If the control fails, this piece stops a robot's turret at each end of its turn.

It sits in a pocket under the turret, 40.4 mm radially by 90.4 mm along the turn and 22 mm deep, with relieved corners, centred 169 mm from the turning axis. Take the pocket floor as z = 0, downward positive. Two M10 threads lie in the floor, 28 mm each side of centre along the turn.

The fixed pin is Ø25 and 174 mm from the axis, and its tip stands at z = 25, so the foot and its screws must pass over it. Its urethane sleeve is Ø38 and spans z = 28 to 49. Contact must come 171° each way from the position opposite the pin.

The drive pushes with 14 kN. A full-speed overrun may reach 46 kN, and the pin must give way first. It works in dust and splashes. We need 3,000 a year.

The angle fixes the blade. At 171° the blade and pin centres are 9° apart, about 27 mm. The sleeve takes 19 mm of that, so the blade is 16 mm thick.

It reaches z = 45 and meets the sleeve over 17 mm. The force acts about 14.5 mm below the foot. On a root of 40 × 16 mm, 14 kN gives 14,000 × 14.5/1,707 = 119 MPa. A pin that bends leans away and bears on the blade's free edge, 23 mm below the foot, so 46 kN gives 46,000 × 23/1,707 = 620 MPa. Heat-treated 42CrMo4 of this thickness yields at about 650 MPa, so the pin still bends first, but the blade has only 5% to spare.

The foot is 40 × 90 × 22 mm and fills the pocket. Its end faces pass the blow into the casting, while two counterbored M10 screws keep it from tipping. A blow on the blade's edge acts 34 mm below the middle of the end face, and the screws lie 17 and 73 mm from the edge on which the foot would tip. So 46 kN needs 46,000 × 34/(17 + 73) = 17 kN of preload in each; a fully tightened class 8.8 screw gives over 25 kN.

The blank is sawn from hardened and tempered flat bar. Milling a step on each side leaves the blade standing, with no weld at the loaded root. Blackening gives light rust protection without building up in the pocket.

CAD program (FreeCAD, mm):

```python
"""Stop dog."""

import FreeCAD as App
import Part
from FreeCAD import Vector

CLEAR = {3: 3.4, 4: 4.5, 5: 5.5, 6: 6.6, 8: 9, 10: 11, 12: 13.5, 16: 18}
CAP_HEAD = {3: (5.5, 2.5), 4: (7, 3), 5: (8.5, 4), 6: (10, 5), 8: (13, 6), 10: (16, 8), 12: (18, 10)}  # ISO 4762: head, key
STOP_DOG = (40, 90, 45)
DOG_FOOT = 22
DOG_BLADE = 16
DOG_SCREWS = [(0, 28), (0, -28)]


def level(points, z):
    return [Vector(x, y, z) for x, y in points]


def sunk_screws(spots, size, through):
    """Clearance holes with counterbores for cap screws."""
    tools = []
    for p in spots:
        tools.append(Part.makeCylinder(CLEAR[size] / 2, through + 2, p - Vector(0, 0, through + 1)))
        tools.append(Part.makeCylinder((CAP_HEAD[size][0] + 1) / 2, size + 1.5, p - Vector(0, 0, size + 0.5)))
    return tools


def stop_dog_cuts():
    wide, long, high = STOP_DOG
    steps = [Part.makeBox(wide + 2, long / 2, high, Vector(-wide / 2 - 1, y, DOG_FOOT))
             for y in (DOG_BLADE / 2, -DOG_BLADE / 2 - long / 2)]
    return [*steps, *sunk_screws(level(DOG_SCREWS, DOG_FOOT), 10, DOG_FOOT)]


def stop_dog_blank():
    return Part.makeBox(*STOP_DOG, Vector(-STOP_DOG[0] / 2, -STOP_DOG[1] / 2, 0))


body = stop_dog_blank()
cuts = stop_dog_cuts()

piece = body
for cut in cuts:
    piece = piece.cut(cut)

result = piece.removeSplitter()
Part.show(result)
```
